- Side and rear walls of a biosafety cabinet's work space, at least 1050 mm wide. Part of the downflow leaves through its foot and rises behind it.
- Datum: middle of the shell's back, at its underside, both on the outside. Back and floor are 1.5 mm thick.
- Front posts: inner edges 589 mm to each side; rear faces lean back 7° from 773.5 mm forward. Up to 104 mm, a 1.5 mm pan flange lies on them.
- Filter deck: underside 820.5 mm up, flat from 98 mm forward. Presses down with 1000 N at most.
- Air: 95 mm of duct behind, 70 mm free above the floor.
- Tray: rim 97 mm up, 105 mm forward.
- Sides: 24 mm couplings at 392 forward, 430 up; 322 forward, 356 up.
- Rear: outlet bodies 97.6 × 55.6 mm at ±453, 218 up, M3 screws 33.5 above and below; paper screen on M5 studs at 0 and ±400, 83 up.
- Wiped with ethanol, bleach.
- 2,000 a year.

These walls are wiped after every spill, so they are one sheet of 1.5 mm 304, laser cut and folded, with no seam in the rear corners. The corners have a 6 mm inside radius that a cloth can follow.

The sides stand flush with the posts' inner edges and give 1178 mm of clear width. The back's front face is 100 mm forward. This leaves a 97 mm duct, and the top edge still lands on the flat of the deck.

The sheet ends 75 mm up, so air from the front passes beneath it. Return air from the rear of the work space takes 81 slots of 21 × 6 mm in two rows. The lower row starts 8 mm above the tray's rim. The rows are offset by half a pitch: the 7 mm webs of one lie over slots of the other, so air is drawn across the whole row.

The front edges are cut to the 7° slope and step back 1.5 mm behind the pan's flange. The outlets' cut-outs are 98 × 56 mm, 0.4 mm larger than their bodies.

The part in build123d (millimetres):

```python
"""Liner."""

from itertools import pairwise
from math import cos, radians, sin
from build123d import *

T = 1.5
CLINCH = {3: (4.2, 6.3, 1.5), 4: (5.4, 7.9, 2), 5: (6.4, 8.7, 2), 6: (8.7, 11, 4)}  # shank, body, height
CLINCH_STUD = 5  # hole for an M5 self-clinching stud
SIDES = (-1, 1)  # left, right
HALF = 600
DEPTH = 775
SLOPE = 7
SIN, COS = sin(radians(SLOPE)), cos(radians(SLOPE))
HEIGHT = 1495
PAN_V = 105
ZONE, LINER_Y, LINER_LOW, COVE = 589, -100, 75, 6  # ZONE: half the work zone's width
DECK = 820.5
RETURN_SLOT, RETURN_PITCH, RETURN_ROWS = (21, 6), 28, ((121, 41), (108, 40))  # rows: height, slots
SERVICES = ((-392, 430), (-322, 356))
COUPLING_D = 24
OUTLET_X = 453
OUTLET_Z = 218
OUTLET_CUT = (98, 56)
OUTLET_SCREWS = [(0, s * 33.5, 1.6) for s in SIDES]
SCREEN_STUDS = [(x, 83) for x in (-400, 0, 400)]


def yz(v, w):
    """A place on the sloping front, as y and z of the shell."""
    return -DEPTH + v * SIN - w * COS, v * COS + w * SIN


CUT = Mode.SUBTRACT


def folded(*points, t=T, r=None):
    """Sketches the section of a folded sheet. It lies left of the line through the points; r: inside radii."""
    line = [Vector(p) for p in points]
    left = [(b - a).normalized().rotate(Axis.Z, 90) for a, b in pairwise(line)]
    other = [p + (m + n) * (t / (1 + m.dot(n))) for p, m, n in zip(line, left[:1] + left, left + left[-1:])]
    with BuildSketch() as section:
        Polygon(*line, *other[::-1], align=None)
        for k, radius in enumerate(r or [t] * (len(line) - 2), 1):
            corners = (other[k], line[k]) if left[k - 1].cross(left[k]).Z > 0 else (line[k], other[k])
            for corner, size in zip(corners, (radius, radius + t)):
                fillet(section.vertices().sort_by_distance(corner)[0], size)
    add(section.sketch)


def circles(d, places, mode=Mode.ADD):
    with Locations(*places):
        Circle(d / 2, mode=mode)


with BuildPart() as liner:
    with BuildSketch(Plane.XY.offset(LINER_LOW)):
        folded((-ZONE, -DEPTH), (-ZONE, LINER_Y), (ZONE, LINER_Y), (ZONE, -DEPTH), r=(COVE, COVE))
    extrude(amount=DECK - LINER_LOW)
    with BuildSketch(Plane.YZ):  # the front edges meet the posts, and step round the pan's flange
        Polygon(yz(0, -2 * T), yz(PAN_V, -2 * T), yz(PAN_V, -T), yz(HEIGHT, -T), (-DEPTH, HEIGHT), (-DEPTH, 0), align=None)
        circles(COUPLING_D + 0.2, SERVICES)
    extrude(amount=HALF, both=True, mode=CUT)
    with BuildSketch(Plane.XZ.offset(-LINER_Y)):
        for z, count in RETURN_ROWS:
            with Locations((0, z)), GridLocations(RETURN_PITCH, 0, count, 1):
                SlotOverall(*RETURN_SLOT)
        with Locations(*[(s * OUTLET_X, OUTLET_Z) for s in SIDES]):
            Rectangle(*OUTLET_CUT)
            circles(CLINCH[3][0], [at[:2] for at in OUTLET_SCREWS])
        circles(CLINCH_STUD, SCREEN_STUDS)
    extrude(amount=-T, mode=CUT)

result = liner.part
```
